A thermal imager and an infrared lamp look out of an oval aluminium housing, and this part closes its front round the window; 100 are needed a year, for rain and -20 to 60 °C. The housing's tube is 100 x 134 mm outside with full-round ends and a 3 mm wall, and a rib 12 mm wide and 5 mm high runs along its top to carry a sunshield. The window is an oval pane of 80 x 110 mm, 3 mm thick, bedded in silicone from the front. On the same centre, a 52 mm foam ring round the imager's lens must reach the pane 21 mm below the middle, and the 43 mm lamp shines through 29 mm above it.

The plate holds a costly, brittle pane, so it must give it a flat bed and some room. I use 8 mm 6061 plate, cut by laser to the tube's own outline without the rib, 100 x 134 mm, so that the weld can be dressed flush everywhere but at the rib. There the rib's end stands 5 mm above the plate's edge, and the weld stays as a small fillet that must end below the rib's top, where the sunshield lies.

A bed of 82 x 112 mm is then milled 3.1 mm deep. It leaves 1 mm of silicone round the pane, which takes up the difference in expansion, and 0.1 mm under it, so the glass ends flush with the front face. Behind it 4.9 mm of metal remains.

The opening is 70 x 100 mm, so the pane rests on a 5 mm ledge all round. The lens ring passes with 3 mm to spare at its closest. The lamp's edge is covered by about half a millimetre at the top, which costs hardly any light. The plate is coated after welding, before the pane goes in.

CAD program (FreeCAD, mm):

```python
"""Long front."""

import FreeCAD as App
import Part
from FreeCAD import Vector

FRONT_T = 8
PANE_T = 3
PANE_LAP = 5
LONG_W = 100
LONG_H = 134
LONG_PANE = (80, 110)


def oval(w, h):
    r = w / 2
    y = h / 2 - r
    edges = [
        Part.Arc(Vector(r, y, 0), Vector(0, h / 2, 0), Vector(-r, y, 0)).toShape(),
        Part.LineSegment(Vector(-r, y, 0), Vector(-r, -y, 0)).toShape(),
        Part.Arc(Vector(-r, -y, 0), Vector(0, -h / 2, 0), Vector(r, -y, 0)).toShape(),
        Part.LineSegment(Vector(r, -y, 0), Vector(r, y, 0)).toShape(),
    ]
    return Part.Face(Part.Wire(edges))


PANE_BED = PANE_T + 0.1

w, h = LONG_PANE
front = oval(LONG_W, LONG_H).extrude(Vector(0, 0, -FRONT_T))
front = front.cut(oval(w + 2, h + 2).extrude(Vector(0, 0, -PANE_BED)))
front = front.cut(oval(w - 2 * PANE_LAP, h - 2 * PANE_LAP).extrude(Vector(0, 0, -FRONT_T)))

result = front.removeSplitter()
Part.show(result)
```
